An animatronic neck needs a fixed column between its base and the universal joint that carries the head. Heights are from the base's top face, on the column's axis.

- Base: a round-ended slot 11 × 8 mm, 3.3 mm deep, long side along x. An M5 screw from below ends at height 7.5 mm.
- Universal joint: hub face at 125.6 mm; hub 16 mm outside, bore 8 mm and 11 mm deep, with a 3 mm cross hole along x, 5 mm above the face.
- Rubber sleeve: its lower cuff, 10.8 mm bore when free and 2 mm high, must stay at 120.5 to 122.5 mm.
- Loads: 1.4 N·m of twist, and 30 N sideways at the joint's pivot, 145.6 mm up.
- Dry indoor use. 100 a year.

Bending at the foot is the main load: 30 N × 146 mm = 4.4 N·m. A 12.7 mm bar with an M5 thread in it has a section modulus of 196 mm³, which gives 22 MPa. Aluminium 6061-T6 is ample and light, and the diameter is a stock bar, so only the ends need turning.

The top is a spigot 7.97 mm in diameter and 10 mm long, cross-drilled 3 mm for a pin through the hub. The twist presses on that hole with about 44 MPa at most (6 × 1,400 / (3 × 8²)). At the foot a milled tenon, 0.06 mm smaller than the slot and 3 mm high, takes the same twist, so the M5 screw only clamps. The thread is 13 mm deep. A groove 11.5 mm in diameter and 2 mm wide stretches the cuff by 0.7 mm and keeps it from creeping.

The model, in FreeCAD:

```python
"""Post."""

import FreeCAD as App
import Part
from FreeCAD import Vector

EDGE = 0.3  # broken edges and small lead-ins
LEAD = 0.5  # lead-in of spigots and seats
PITCH = {2.5: 0.45, 3: 0.5, 4: 0.7, 5: 0.8, 6: 1.0, 8: 1.25}  # metric coarse threads
BASE_Z, BASE_T = 12.5, 8.5
BASE_TOP = BASE_Z + BASE_T
POST_D = 12.7
TENON_L, TENON_W, TENON_H, TENON_PLAY = 11, 8, 3, 0.06  # keys the post against the yaw torque
POST_M = 5
POST_TAP = 13
POST_DRILL = 16
PIVOT_Z = 166.6
YOKE_L = 20
STEM_D, STEM_L, STEM_PLAY, STEM_PIN_D, STEM_PIN_AT = 8, 10, 0.03, 3, 5
POST_L = PIVOT_Z - YOKE_L - BASE_TOP
COLLAR_H = 2
SLEEVE_Z = 141.5
CUFF_GROOVE = 11.5


def turned(*outline):
    """A solid of revolution about z from (radius, z) corners."""
    points = [Vector(r, 0, z) for r, z in outline]
    face = Part.Face(Part.makePolygon(points + points[:1]))
    return face.revolve(Vector(0, 0, 0), Vector(0, 0, 1), 360)


def spigot(length, start=0.0):
    """(radius, z) corners from a shoulder at start along a spigot for a hub of the universal joint."""
    r = (STEM_D - STEM_PLAY) / 2
    return [(r, start), (r, start + length - LEAD), (r - LEAD, start + length), (0, start + length)]


def tenon_outline():
    r = (TENON_W - TENON_PLAY) / 2
    x = (TENON_L - TENON_PLAY) / 2 - r
    return Part.Face(Part.Wire([
        Part.LineSegment(Vector(-x, -r, 0), Vector(x, -r, 0)).toShape(),
        Part.Arc(Vector(x, -r, 0), Vector(x + r, 0, 0), Vector(x, r, 0)).toShape(),
        Part.LineSegment(Vector(x, r, 0), Vector(-x, r, 0)).toShape(),
        Part.Arc(Vector(-x, r, 0), Vector(-x - r, 0, 0), Vector(-x, -r, 0)).toShape(),
    ]))


groove_z = SLEEVE_Z - BASE_TOP
post = turned(
    (0, 0),
    (POST_D / 2, 0),
    (POST_D / 2, groove_z),
    (CUFF_GROOVE / 2, groove_z),
    (CUFF_GROOVE / 2, groove_z + COLLAR_H),
    (POST_D / 2, groove_z + COLLAR_H),
    (POST_D / 2, POST_L - EDGE),
    (POST_D / 2 - EDGE, POST_L),
    *spigot(STEM_L, POST_L),
)

tenon = tenon_outline().extrude(Vector(0, 0, -TENON_H))
tenon = tenon.makeChamfer(EDGE, [e for e in tenon.Edges if abs(e.CenterOfMass.z + TENON_H) < 1e-4])
post = post.fuse(tenon).removeSplitter()

bottom = Vector(0, 0, -TENON_H)
tap = Part.makeCylinder(POST_M / 2, POST_TAP, bottom)
drill = Part.makeCylinder((POST_M - PITCH[POST_M]) / 2, POST_DRILL, bottom)
pin = Part.makeCylinder(STEM_PIN_D / 2, 2 * POST_D, Vector(-POST_D, 0, POST_L + STEM_PIN_AT), Vector(1, 0, 0))

result = post.cut(tap).cut(drill).cut(pin)
Part.show(result)
```
